- An inductive switch on a robot's carriage must tell the press that the carriage is out over the conveyor. This part is what the switch sees.
- It lies on the flat top of a steel tube with an 8 mm wall. Datum: the tube's free end and centreline.
- The M12 switch looks straight down, 46 mm from the centreline. Its face passes 7.5 mm above the tube, and its nominal range is 4 mm.
- The signal must hold without a gap while the switch is between 90 and 1,100 mm from the free end.
- Room: a belt clamp reaches 32.5 mm from the centreline, and guide blocks pass from 61 mm outward.
- No load beyond vibration; oil mist and dust.
- 60 a year.

The switch must answer to this part and ignore the steel tube beneath it. At 7.5 mm the tube is out of range. A steel strip 5 mm thick brings metal up to 2.5 mm from the face, well inside the 4 mm range. A 2 mm sheet would stay 5.5 mm away, out of range.

The strip is 14 mm wide, a little more than the 12 mm switch, and leaves space to the clamp on one side and the guide blocks on the other. It is 1,020 mm long and starts 85 mm from the tube's end, so both ends of the zone are covered.

Three M4 countersunk screws hold it, 20 mm from each end and in the middle. Sunk heads matter because the switch passes right over them.

I laser-cut it from S235, countersink it, and powder-coat it against rust.

The part in build123d (millimetres):

```python
"""Zone strip.

The origin is the middle of the strip's near end, on the tube's top: 85 mm from the tube's free end and 46 mm from its centreline. y runs along the tube, away from the free end, and z up.
"""

from build123d import *

CLEAR = {3: 3.4, 4: 4.5, 5: 5.5, 6: 6.6, 8: 9, 10: 11, 12: 13.5}  # ISO 273, medium
STRIP_W = 14
STRIP_L = 1020
STRIP_T = 5
STRIP_HOLES = [(0, y) for y in (20, STRIP_L / 2, STRIP_L - 20)]
HERE, FLIP = Location(), Rot(180, 0, 0)
UNDER = (Align.CENTER, Align.CENTER, Align.MAX)
CENTRE = [(0, 0)]


def at(places, points=CENTRE, z=0, within=HERE, flip=False):
    """A pattern of points, at height z on each of the places, as seen from the piece that stands at within."""
    places = [places] if isinstance(places, Location) else places
    return [within.inverse() * place * Pos(x, y, z) * (FLIP if flip else HERE) for place in places for x, y in points]


def slab(x0, x1, y0, y1, z0, z1, mode=Mode.ADD):
    with Locations(((x0 + x1) / 2, (y0 + y1) / 2, (z0 + z1) / 2)):
        Box(x1 - x0, y1 - y0, z1 - z0, mode=mode)


def drill(places, diameter, depth):
    with Locations(*places):
        Cylinder(diameter / 2, depth, align=UNDER, mode=Mode.SUBTRACT)


def countersink(places, size, depth):
    """For ISO 10642 heads."""
    drill(places, CLEAR[size], depth)
    with Locations(*places):
        Cone(size / 2, 1.12 * size, 0.62 * size, align=UNDER, mode=Mode.SUBTRACT)


with BuildPart() as part:
    slab(-STRIP_W / 2, STRIP_W / 2, 0, STRIP_L, 0, STRIP_T)
    countersink(at(HERE, STRIP_HOLES, STRIP_T), 4, STRIP_T)

result = part.part
```
